Inside a relay's coil, the core leads the flux of 145 ampere-turns from the yoke to the armature, and it must lose that flux when the current stops. Taking the top of the yoke's foot as zero, the foot is 1.2 mm thick with a 2.2 mm hole, and there is 0.8 mm of room beneath it; the bobbin on top is 16.55 mm high, has a bore of 4.1 mm at its narrowest and must be held down, and the closed armature, 9 mm wide, touches at 17.55 mm with a pip 0.05 mm high, which keeps the rest of it off the core so that it does not stick. The relay works 10 million times at -40 to +70 °C, and 2,000,000 cores are needed a year.

A round piece with a head at one end and a tail at the other suits cold heading from low-carbon C10C wire: no chips, and a flat pole straight from the tool. Heading hardens the iron, so it is annealed afterwards to carry flux easily and let it go, then nickel plated.

The shank is 4 mm, the most that slides into the bore with play. The pole is 6.5 mm across and 1 mm thick. Its flat face, 6.1 mm inside the rounded edge, has 29 mm² against the shank's 12.6, which lowers the resistance of the working gap. Its underside holds the bobbin down.

The tail is headed 2.1 mm thick and 2.7 mm long, so that it passes through the foot's 2.2 mm hole. Riveting swells it to fill the hole and forms a head 3.2 mm across and 0.6 mm high, 0.2 mm less than the room below. The shank's shoulder rests on the foot and sets the pole's height.

CAD program (CadQuery, mm):

```python
"""Core, drawn as riveted into the yoke; z = 0 is the top of the yoke's foot."""

import cadquery as cq

IRON = 1.2
HINGE_Z = 21.5
BOBBIN_Z = 3.9
CORE_D = 4
POLE_D = 6.5
POLE_T = 1
TAIL_D = 2.2
RIVET_D = 3.2
RIVET_H = 0.6
PIP_H = 0.05
BOBBIN_H = HINGE_Z - PIP_H - POLE_T - BOBBIN_Z

core = (
    cq.Workplane("XY")
    .circle(CORE_D / 2)
    .extrude(BOBBIN_H)
    .faces(">Z")
    .workplane()
    .circle(POLE_D / 2)
    .extrude(POLE_T)
    .faces("<Z")
    .workplane()
    .circle(TAIL_D / 2)
    .extrude(IRON)
    .faces("<Z")
    .workplane()
    .circle(RIVET_D / 2)
    .extrude(RIVET_H)
    .edges("<Z or >Z")
    .fillet(0.2)
)

result = core
```
